Three identical crossbars join the two sides of the welded 6061 cabin frame in a one-seat rescue aircraft. Each fits between flat faces of 25 mm square tubes, 455 mm apart. Measured from the bar's middle, one bar holds a thin steel firewall on its forward face with M5 screws 140 mm to either side, and the firewall's back can't be reached once it is up. Another steadies the feet of two 25 mm seat-back tubes at 75 mm either side. The third is a foot bar, and a 100 kg pilot may put his whole weight on its middle. The craft lives outdoors, and 150 bars are needed a year.

The foot bar sets the strength, and one piece then serves all three places. I use 25 x 25 x 1.5 mm 6061-T6 tube, which matches its neighbours and welds to them. With welded ends, 981 N at the middle gives 981 x 455 / 8 = 56 N m. Over 1,042 mm³ that is 54 MPa, against about 110 MPa for welded 6061.

The ends are sawn square at 455 mm to meet the flat faces. Two 7 mm holes, 140 mm either side of the middle, go through the forward wall only. On the firewall's bar they take M5 blind rivet nuts, so the firewall can be screwed on from one side; on the other two bars they stay open. They also let hot air out during welding, so no separate vent is drilled.

The model, in build123d:

```python
"""Cross tube. The origin is on its axis at the left end, 227.5 mm from the middle; x runs to the right, y forward, z up."""

import math
from collections import namedtuple
from build123d import *

X, Y, Z = Vector(1, 0, 0), Vector(0, 1, 0), Vector(0, 0, 1)
UP = (Align.CENTER, Align.CENTER, Align.MIN)
SIDES = (-1, 1)  # left, right
TUBE, TUBE_WALL, VENT_D = 25, 1.5, 3
HALF = TUBE / 2
SQUARE = ("box", TUBE, TUBE, TUBE_WALL)
TRUSS_Y = 240
INSIDE_Y = TRUSS_Y - HALF
FIREWALL_NUT_Y = 140
RIVET_NUT_HOLE = 7


def facing(point, way, along=None):
    """A place at point whose z axis is way."""
    way = Vector(way).normalized()
    along = Vector(along) if along else (X if abs(way.X) < 0.9 else Y)
    return Location(Plane(Vector(point), x_dir=along - way * along.dot(way), z_dir=way))


def spot(place, *point):
    return (place * Pos(*point)).position


def way_of(place, way=Z):
    return spot(place, *way) - place.position


Notch = namedtuple("Notch", "d axis")  # an end that is fitted to a round tube
Member = namedtuple("Member", "section a b start end side holes", defaults=(Y, ()))


def place_of(member):
    along = (member.b - member.a).normalized()
    return Location(Plane(member.a, x_dir=along, z_dir=along.cross(member.side)))


def local(member, way):
    return way_of(place_of(member).inverse(), way)


def holes_of(member):
    """Its own holes, or else a vent for welding."""
    holes = member.holes or [((member.b - member.a).length / 2, -Z, VENT_D, False)]
    return [(Vector(at) if isinstance(at, tuple) else X * at, *rest) for at, *rest in holes]


def across(section, half, holes=()):
    return Member(section, Y * -half, Y * half, Y, Y, -X, holes)


CROSS_TUBE = across(SQUARE, INSIDE_Y, [(INSIDE_Y + s * FIREWALL_NUT_Y, Y, RIVET_NUT_HOLE, False) for s in SIDES])
member = CROSS_TUBE
vented = True

kind, width, height, wall = member.section
length = (member.b - member.a).length
with BuildPart() as tube:
    with BuildSketch(Plane.YZ.offset(-2 * height)):
        if kind == "box":
            Rectangle(width, height)
            Rectangle(width - 2 * wall, height - 2 * wall, mode=Mode.SUBTRACT)
        else:
            Circle(width / 2)
            Circle(width / 2 - wall, mode=Mode.SUBTRACT)
    extrude(amount=length + 4 * height)
    for cut, at, inward in ((member.start, 0, 1), (member.end, length, -1)):
        normal = X if isinstance(cut, Notch) else local(member, cut)
        split(bisect_by=Plane((at, 0, 0), z_dir=normal * math.copysign(1, normal.X * inward)))
        if isinstance(cut, Notch):
            with Locations(facing((at, 0, 0), local(member, cut.axis))):
                Cylinder(cut.d / 2, 4 * cut.d, mode=Mode.SUBTRACT)
    for at, way, d, both in holes_of(member) * vented:
        with Locations(facing(at, way)):
            Cylinder(d / 2, 2 * max(width, height), align=Align.CENTER if both else UP, mode=Mode.SUBTRACT)

result = tube.part
```
